A holding brake needs the moving plate between its electromagnet and its friction disc.
- Motion: 0.12 mm along the axis, without turning. Spacer length will be ground to suit the plate's thickness.
- Magnet side: an inner pole from Ø20.6 to Ø34 and an outer pole from Ø52 to Ø66. The pull is about 490 N when hot.
- Springs: six, Ø4.6, evenly spaced on Ø59 from 0°, pushing with 38 N each toward the disc.
- Disc side: a lining from Ø44 to Ø53.5, which puts up to 2.2 N m on the plate.
- Guides: three fixed round spacers Ø5.5 on Ø60, at 30°, 150° and 270°.
- Through the middle: a turning shaft, Ø19.54.
- Low backlash is wanted. 30,000 a year.

The plate is a magnetic path first and a friction face second. DC01 steel does both. It is stamped, ground flat on both faces for the small gap, and phosphated.

Thickness follows from the flux. A pull of 490 N on these poles takes about 0.70 mWb, which must cross the plate at Ø34. At 3.8 mm that section is π × 34 × 3.8 = 406 mm², so it carries 1.7 T. Mild steel is close to saturation there, and a thinner plate would lose pull.

The outside is Ø66, to cover the outer pole and all six springs. The Ø20.6 bore clears the shaft by 0.5 mm.

Three open notches, 5.7 wide, ride on the spacers. At 30 mm radius each takes about 25 N of the torque, and the 0.2 of play allows 0.4° of backlash. They are open at the rim, because a closed hole would leave only 0.15 mm of metal there.

CAD program (build123d, mm):

```python
"""Armature."""

from build123d import *

BRAKE_D = 66
BRAKE_BORE = 20.6
BRAKE_PCD = 60
PLATE_ANGLE = 30
ARMATURE_T = 3.8
SPACER_D = 5.5
SPACER_PLAY = 0.2


def discs(places, d, z):
    with BuildSketch(Plane.XY.offset(z)) as spots:
        with Locations(*places):
            Circle(d / 2)
    return spots.sketch


def armature_outline():
    """Three notches ride on the spacers."""
    with BuildSketch() as outline:
        Circle(BRAKE_D / 2)
        with PolarLocations(BRAKE_PCD / 2 + SPACER_D / 2, 3, PLATE_ANGLE):
            SlotCenterToCenter(SPACER_D, SPACER_D + SPACER_PLAY, mode=Mode.SUBTRACT)
    return outline.sketch


with BuildPart() as armature:
    extrude(armature_outline(), amount=ARMATURE_T)
    extrude(discs([(0, 0)], BRAKE_BORE, 0), amount=ARMATURE_T, mode=Mode.SUBTRACT)

result = armature.part
```
